Design the return pulley of a belt slide, which turns a 30 mm wide HTD 5M belt at up to 600 rpm and must keep both runs parallel with a 27-tooth drive pulley, under an axle load of up to 3,100 N. It turns on two 15 x 32 x 9 mm ball bearings, whose outer faces lie 15.5 mm either side of the belt's centre, inside a fork with 37 mm between its cheeks, and at each end it carries a guide flange 1.5 mm thick with a 35.55 mm bore. The axle stands still, so the outer rings turn with the load moving round them; one is needed per slide, 600 a year.

Parallel runs call for 27 teeth here too. The pulley starts as a length of 6061-T6 toothed bar, so no teeth are cut, and the rest is turned.

Because the outer rings turn under the load, they would creep in a loose seat. The bore is therefore 31.972 mm, a press fit on 32 mm. It runs straight through and is cut in one chucking, which keeps both bearings in line. Two circlip grooves, 33.7 mm in diameter, give each bearing its stop instead of a shoulder. They leave about 1.9 mm of metal under the tooth spaces.

The toothed face is 31.5 mm wide, 1.5 mm more than the belt. A 35.5 mm spigot at each end takes the flange, and its rim is staked over to 37 mm. The whole is 35.5 mm long and clears each cheek by 0.75 mm.

The model, in CadQuery:

```python
"""Idler pulley."""

import math
import cadquery as cq

BOTH = (-1, 1)
LEAD_IN = 0.4  # chamfer at both mouths of the bore
BELT_PITCH = 5
TEETH = 27
CORD_OFFSET = 0.57
TOOTH_H = 2.06
TOOTH_R = 1.5
LEAD = TEETH * BELT_PITCH
PULLEY_R = LEAD / (2 * math.pi) - CORD_OFFSET
TOOTH_CENTRE_R = PULLEY_R - TOOTH_H + TOOTH_R
PULLEY_GROOVE_R, PULLEY_TIP_R = 1.6, 0.4
PULLEY_FACE, SPIGOT_D, STAKE_D, STAKE_H = 31.5, 35.5, 37, 0.5
FLANGE_T = 1.5
PULLEY_END = PULLEY_FACE / 2 + FLANGE_T + STAKE_H
IDLER_BEARING_IN, IDLER_BORE = 6.5, 31.972  # P6, which stays tight when warm, since the outer rings turn in a thin aluminium hub
CIRCLIP_T = 1.2
CIRCLIP_GROOVE_D = 33.7
CIRCLIP_GROOVE_W = 1.3


def toothed_bar():
    """The HTD 5M pulley bar."""
    base = cq.Workplane("XY", origin=(0, 0, -PULLEY_FACE / 2))
    grooves = base.polarArray(TOOTH_CENTRE_R, 0, 360, TEETH).circle(PULLEY_GROOVE_R).extrude(PULLEY_FACE)
    return base.circle(PULLEY_R).extrude(PULLEY_FACE).cut(grooves).edges("|Z").fillet(PULLEY_TIP_R)


def pulley_body():
    """The teeth, and at each end a spigot whose rim is staked over the flange."""
    spigot = cq.Workplane("XY").cylinder(2 * PULLEY_END, SPIGOT_D / 2)
    stakes = (
        cq.Workplane("XY")
        .pushPoints([(0, 0, s * (PULLEY_END - STAKE_H / 2)) for s in BOTH])
        .cylinder(STAKE_H, STAKE_D / 2)
    )
    return toothed_bar().union(spigot).union(stakes)


circlip_grooves = (
    cq.Workplane("XY")
    .pushPoints([(0, 0, s * (IDLER_BEARING_IN - CIRCLIP_T + CIRCLIP_GROOVE_W / 2)) for s in BOTH])
    .cylinder(CIRCLIP_GROOVE_W, CIRCLIP_GROOVE_D / 2)
)

pulley = (
    pulley_body()
    .cut(cq.Workplane("XY").cylinder(2 * PULLEY_END, IDLER_BORE / 2))
    .faces("<Z or >Z")
    .edges(cq.selectors.RadiusNthSelector(0))
    .chamfer(LEAD_IN)
    .cut(circlip_grooves)
)

result = pulley
```
